This side plate, 240 a year, is the backbone of a rubber-track unit on a 1,200 kg mower that works in mud, and it carries the final drive on its outboard face. From the drive's axis, forward and up, it takes the drive's 160 mm pilot and eight M12 bolts on a 190 mm circle; M12 roller axle bolts at (395, -165), (647, -165), (899, -165) and (410, 75); two chassis flanges, bolted from inboard with four M12 each on 150 x 64 mm about (355, -80) and (1035, -80); M8 spring seat bolts at (585, -67) and (713, -67); M10 guide shoe bolts at (1055, -168) and (1120, -168); and the idler's guide bars, 987 to 1,215 mm forward. The track's inner face runs round the drive at 146 mm radius, and pulls on it with up to 23 kN, 82 mm outboard of the plate's outboard face.

The hard case is the drive, which hangs on a tail of single plate behind the rest of the frame. At 15 mm thick, the pull acts 89.5 mm from the plate's middle: 2.06 kN m. Clear of the drive's flange, the tail is about 225 mm deep at its narrowest, so it sees 244 MPa. At 12 mm it would see 375 MPa, above the 355 MPa yield of S355.

One flat laser-cut blank carries every interface, so the wheels line up without a jig for each. Round the drive the tail follows a radius of about 118 mm, which leaves 28 mm to the track for mud.

The eight chassis holes are tapped M12 in the plate, because nuts would lie out of reach inside the track frame. The drive has its own threads, so its bolts get 13.5 mm clearance holes, and its pilot a bore 0.4 mm over size.

The model, in CadQuery:

```python
"""Inner plate, drawn with x forward and y up. Its tail carries the final drive, whose axis stands at SPROCKET, not at the origin."""

from math import tan
import cadquery as cq

CLEAR = {3: 3.4, 4: 4.5, 5: 5.5, 6: 6.6, 8: 9, 10: 11, 12: 13.5, 14: 15.5, 16: 17.5, 20: 21}  # ISO 273
SPROCKET = (-615, 285)
DRIVE_PILOT, DRIVE_PCD, DRIVE_BOLTS = 160, 190, 8
ROLLER_XS = (-220, 32, 284)
ROLLER_Z = 120
TOP_ROLLER = (-205, 360)
INNER_T = 15
FRAME_SIDE = [(-380, 100, 60), (553, 100, 10), (628, 146, 15), (628, 228, 15), (592, 262, 15), (-98, 262, 50), (-176, 386, 22), (-236, 386, 22), (-264, 352, 20)]
FRAME_TAIL = [(-470, 352, 60), (-560, 403, 60), (-733, 403, 117), (-733, 167, 117), (-595, 167, 100)]
SEAT_BOLTS = [(-30, 218), (98, 218)]
SHOE_BOLTS = [(440, 117), (505, 117)]
CROSS_XS = (-260, 420)
CROSS_Z = 205
FLANGE_BOLTS = (150, 64)


def outline(points):
    """A polygon. The third number rounds that corner."""
    spots, ends = [cq.Vector(x, y) for x, y, _ in points], []
    for k, (_, _, radius) in enumerate(points):
        here = spots[k]
        back, on = (spots[k - 1] - here).normalized(), (spots[(k + 1) % len(spots)] - here).normalized()
        reach = radius / tan(back.getAngle(on) / 2)
        ends.append((here + back * reach, here + on * reach))
    profile = cq.Workplane("XY").moveTo(ends[-1][1].x, ends[-1][1].y)
    for a, b in ends:
        profile = profile.lineTo(a.x, a.y).tangentArcPoint((b.x, b.y), relative=False)
    return profile.close()


piece = (
    outline(FRAME_SIDE + FRAME_TAIL)
    .extrude(INNER_T)
    .faces(">Z")
    .workplane(origin=(0, 0, 0))
    .pushPoints([TOP_ROLLER, *((x, ROLLER_Z) for x in ROLLER_XS)])
    .hole(CLEAR[12])
    .pushPoints(SEAT_BOLTS)
    .hole(CLEAR[8])
    .pushPoints(SHOE_BOLTS)
    .hole(CLEAR[10])
    .pushPoints([SPROCKET])
    .hole(DRIVE_PILOT + 0.4)
)
piece = (
    piece.faces(">Z")
    .workplane(origin=(*SPROCKET, 0))
    .polarArray(DRIVE_PCD / 2, 22.5, 360, DRIVE_BOLTS)
    .hole(CLEAR[12])
)
for x in CROSS_XS:
    piece = piece.faces(">Z").workplane(origin=(x, CROSS_Z, 0)).rarray(*FLANGE_BOLTS, 2, 2).hole(12)

result = piece
```
